- Ends a sliding arm of a paving clamp and carries a fixed jaw, a rest tube and a roller bracket.
- Datum: the arm's axis; x sideways, z up.
- Arm: 25 × 45 mm bar, welded to the inner face at x 0. Rest tube: 60 wide × 40 high, same face, x 72. Roller bracket: 12 mm plate on the outer face, x 72, z −40 to 15.
- Jaw: a 15 mm wide upright on the outer face, x 18, under two 60 × 26 mm clamp bars at z ±36. Four M12 bolts at x 3 and 33, 12 kN each.
- An M10 spindle goes into the bored arm through the welded plate, with its 16 mm nuts on (18.5 mm over corners). An 8 mm hexagon crank then enters along the axis to turn it.
- The jaw is pulled outward with 4.2 kN at z −109.
- The clamp is set down on two such rest tubes: 1.2 kN upward on each, 422 mm in from the plate.
- Left and right arms are mirrored.
- Outdoors; 400 a year.

One flat plate can take all four neighbours: 126 × 108 mm, from x −20 to 106, with room for a weld round the arm and the rest tube.

The jaw bolts screw straight into it, so no nuts are needed behind, where the arm's weld leaves little room. The 4.2 kN pull tips the jaw about its upper bolts and loads the lower pair with 4.2 kN × 145 / 72 = 8.5 kN, 13.5 mm below the arm's edge. The jaw stands partly beside the arm, so only the arm's 25 mm of width is counted: 12 mm of S355 then sees 8.5 kN × 13.5 mm / 600 mm³ = 190 MPa. The rest tube twists the plate with 1.2 kN × 422 mm = 0.51 kN m, about 105 MPa of shear in its 108 × 12 mm section. With the clamp at rest, both together come to about 260 MPa, below the yield point of 355 MPa. The same thickness gives the M12 threads a full diameter.

A 19 mm hole lets in the spindle with its nuts, and later the crank. It ends 1 mm short of the jaw's upright. The plate is flat and its holes go right through, so turned round it serves the other side. It is laser-cut, drilled and tapped.

The model, in build123d:

```python
"""Wide end plate, drawn lying flat: y here is the brief's z, and z runs through the thickness."""

from functools import cache
from build123d import *

SIDES = (-1, 1)
ARM_Z = 147
HOLDER_T = 12
WIDE_PLATE_X = (-20, 106)
END_PLATE_H = 108
JAW_OFFSET = 18
CRANK_HOLE = 19
JAW_BOLT_X, JAW_BOLT_Z = 15, (78, 150)
FIXED_FOOT_Z = ARM_Z - sum(JAW_BOLT_Z) / 2
Z = Vector(0, 0, 1)


def holes(d, *points, way=Z):
    """Holes right through the piece."""
    with Locations(*[Plane(Vector(p), z_dir=way) for p in points]):
        Hole(d / 2)


def block(w, h, t, r, centre=(0, 0)):
    """A plate with round corners."""
    with BuildSketch() as s:
        with Locations(centre):
            RectangleRounded(w, h, r)
    extrude(s.sketch, t)


def end_plate(span):
    """Holds a fixed jaw; the crank reaches the spindle through the hole beside the jaw."""
    with BuildPart() as p:
        block(span[1] - span[0], END_PLATE_H, HOLDER_T, 5, (sum(span) / 2, 0))
        holes(CRANK_HOLE, (0, 0))
        holes(12, *[(JAW_OFFSET + s * JAW_BOLT_X, FIXED_FOOT_Z + z - ARM_Z) for s in SIDES for z in JAW_BOLT_Z])
    return p.part


@cache
def make_wide_end_plate():
    return end_plate(WIDE_PLATE_X)


result = make_wide_end_plate()
```
